This is the front half of the tower skin of an indoor cleaning robot; 300 are needed a year. From the floor midway between the drive wheels (y rearward, z up), it meets the rear shell at y 20, where the half width is 268 mm at z 100 and 216 at z 780. It ends above a skirt at z 115 and below a collar at z 768. Its centre line runs from y −275 at z 100 to y −176 at z 780.

It must leave room for a removable panel, 356 mm wide at z 267 and 302 at z 657, a docking window of 86 × 19 at z 240, and contacts of 84 × 23 at z 162 and 205. Wheel covers about 176 wide pass through both sides up to z 351. So do the tyres inside them, 200 across and 218 to 262 mm from the middle, on axles at z 100 that spring 12 up and down. A lidar 95 across, on an axis at y −108 from z 694.5 to 757.5, must look out forward and sideways. Frame tabs with M4 threads stand on each side at y −135, z 128 and at y 2, z 650.

A skin this large, at 300 a year, suits vacuum forming: ABS over one tool, then routed, drilled and painted. The wall is 3 mm after forming. The tool's front, sides, ends and notch come to about 0.75 m² over an open side of 0.32, so the sheet must start at about 3 × 0.75 / 0.32 = 7 mm. The plan keeps widening toward the open rear edge and still has 3 degrees of draft there, so the shell comes off the tool.

The lidar decides the top. At its height the front lies at y −184, so a round-backed notch runs across it with its back wall at y −112. The notch opens by 3 degrees above and below, for the same draft. The lidar comes through an opening of 104 × 65 mm, with 1 mm free above and below and over 4 at its sides.

The openings for panel, docking window and contacts are 0.7 mm larger all round than what fills them. Each side has a routed arch for its wheel cover, 182 mm wide across both shells; below z 160 it widens to 212, which leaves the tyre about 5 mm. Seams to the rear shell and collar are 0.4 mm wide. The four screw holes are 5.5 mm for M4, so the shell can shift 0.75 mm each way until its seams are even.

CAD program (CadQuery, mm):

```python
"""Front shell."""

import math
import cadquery as cq

WALL = 3  # formed ABS
GAP = 0.7  # round panels and sensor noses
COVER_HOLE = 5.5  # for M4: a cover floats 0.75 each way on its tabs until its seams are even
SEAM_Y, SEAM = 20, 0.4  # between front and rear shell, and the width of the joints between covers
FRONT_FOOT = 115
SHELL_TOP = 768
FRONT_ROWS = {100: [(0, -275, 0), (180, -236, 25), (202, -213, 63), (214, -181, 72), (222, -162, 56), (253, -97, 71), (268, SEAM_Y, 87)],
              780: [(0, -176, 0), (161, -109, 45), (169, -99, 57), (172, -93, 64), (176, -86, 54), (203, -35, 70), (216, SEAM_Y, 87)]}
NOTCH_Y, NOTCH_SWEEP, NOTCH_Z, NOTCH_H = -112, 357, 726, 66  # the lidar's notch: back wall, its radius in plan, middle, height
LIDAR_HOLE = (104, 65, 8.5)
PANEL = [(178, 267), (151, 657)]  # half width and height of its lower and upper corner
PANEL_CORNER = 8
ARCH, ARCH_CORNERS = [(106, 100), (106, 160), (91, 166), (91, 353)], (3.5, 10)  # in the shells round the wheel cover: y, height
ARCH_X, FRONT_LIE = 238, (4.5, 6)  # each arch is cut square to the opposite side: its lean and turn
DOCK_WINDOW, DOCK_Z = (86, 19, 9.4), 240
CONTACT = (84, 23, 6)
CONTACT_Z = (162, 205)


def way(heading):
    return cq.Vector(math.cos(math.radians(heading)), math.sin(math.radians(heading)))


def both(points):
    """Half an outline and its mirror image."""
    return [*points, *[(-x, y) for x, y in points[::-1]]]


def polygon(points):
    return cq.Sketch().polygon([*points, points[0]])


def hole(place, d, depth=12):
    """The hole under a screw."""
    return cq.Workplane(place).workplane(offset=1).circle(d / 2).extrude(-(depth + 1))


def pad(size, z):
    """A rounded rectangle (width, height, corner), extruded toward the front."""
    width, height, corner = size
    outline = cq.Sketch().rect(width, height).vertices().fillet(corner)
    return cq.Workplane("XZ", origin=(0, 0, z)).placeSketch(outline).extrude(400)


def grown(size, by):
    return size[0] + 2 * by, size[1] + 2 * by, size[2] + by


def plan_curves(keys, z, inset=0):
    """The curves through half a plan and its mirror image."""
    half = [(cq.Vector(x, y, z) + way(a + 90) * inset, a) for x, y, a in keys]
    other = [(cq.Vector(-p.x, p.y, z), -a) for p, a in half[::-1]]
    run = other[:-1] + half
    curves = []
    for (p, a), (q, b) in zip(run, run[1:]):
        k = (q - p).Length / 3 / math.cos(math.radians(b - a) / 4) ** 2
        curves.append(cq.Edge.makeBezier([p, p + way(a) * k, q - way(b) * k, q]))
    return curves


def closed(curves, past):
    """Runs both ends on by past, and joins them."""
    start, end = curves[0].positionAt(0), curves[-1].positionAt(1)
    corners = [end, end + curves[-1].tangentAt(1) * past, start - curves[0].tangentAt(0) * past, start]
    return cq.Wire.assembleEdges([*curves, *(cq.Edge.makeLine(p, q) for p, q in zip(corners, corners[1:]))])


def lofted(rows, inset, past=25):
    return cq.Solid.makeLoft([closed(plan_curves(keys, z, inset), past) for z, keys in rows.items()], True)


def channel(y, sweep, z, height, inset):
    """A round-backed channel across the front, which opens by 3 degrees."""
    middle, r = cq.Vector(sweep + height / 2, z), height / 2 + inset
    top, foot = middle + way(93) * r, middle + way(-93) * r
    return (
        cq.Workplane("XZ")
        .moveTo(top.x, top.y)
        .threePointArc((middle.x - r, middle.y), (foot.x, foot.y))
        .lineTo(*(foot + way(-3) * 110).toTuple()[:2])
        .lineTo(*(top + way(3) * 110).toTuple()[:2])
        .close()
        .revolve(110, (0, 0), (0, 1))
        .rotate((0, 0, 0), (0, 0, 1), -145)
        .translate((0, y + sweep, 0))
    )


def front_body(inset):
    tower = lofted(FRONT_ROWS, inset)
    notch = channel(NOTCH_Y, NOTCH_SWEEP, NOTCH_Z, NOTCH_H, inset)
    skins = tower.Shells()[0], notch.val().Shells()[0]

    def where_they_met(edge):
        middle = cq.Vertex.makeVertex(*edge.positionAt(0.5).toTuple())
        return all(skin.distance(middle) < 1e-3 for skin in skins)

    return cq.Workplane(obj=tower).cut(notch).edges().filter(where_they_met).fillet(7 - inset)


def on_skin(body, y, z):
    """The place of a screw on that body, where a line from its +x side meets it."""
    line = cq.Edge.makeLine(cq.Vector(0, y, z), cq.Vector(600, y, z))
    point = max(line.intersect(body.val()).Vertices(), key=lambda vertex: vertex.X)
    face = min(body.val().Faces(), key=lambda face: face.distance(point))
    return cq.Plane(point.Center(), normal=face.normalAt(point.Center()))


def panel_outline(corners, by):
    (low_x, low), (high_x, high) = corners
    return both([(low_x + by, low - by), (high_x + by, high + by)])


def wheel_arch(lie):
    lean, turn = (math.radians(angle) for angle in lie)
    normal = (math.cos(lean) * math.cos(turn), math.cos(lean) * math.sin(turn), -math.sin(lean))
    plane = cq.Plane((ARCH_X, 0, 0), (-math.sin(turn), math.cos(turn), 0), normal)
    outline = (
        polygon(both(ARCH))
        .vertices("not >Y").fillet(ARCH_CORNERS[0])
        .reset()
        .vertices(">Y").fillet(ARCH_CORNERS[1])
    )
    return cq.Workplane(plane).workplane(offset=-60).placeSketch(outline).extrude(160)


outside = front_body(0)
room = cq.Workplane("XY", origin=(-500, -500, FRONT_FOOT)).box(
    1000, 500 + SEAM_Y - SEAM / 2, SHELL_TOP - SEAM - FRONT_FOOT, centered=False
)
shell = outside.intersect(room).cut(front_body(WALL))

panel = polygon(panel_outline(PANEL, GAP)).vertices().fillet(PANEL_CORNER + GAP)
shell = shell.cut(cq.Workplane("XZ").placeSketch(panel).extrude(400))
shell = shell.cut(pad(LIDAR_HOLE, NOTCH_Z))
shell = shell.cut(pad(grown(DOCK_WINDOW, GAP), DOCK_Z))
for z in CONTACT_Z:
    shell = shell.cut(pad(grown(CONTACT, GAP), z))

# wheel arches and screw holes, on both sides
sides = [wheel_arch(FRONT_LIE)]
sides += [hole(on_skin(outside, y, z), COVER_HOLE) for y, z in ((-135, 128), (2, 650))]
for cutter in sides:
    shell = shell.cut(cutter).cut(cutter.mirror("YZ"))

result = shell
```
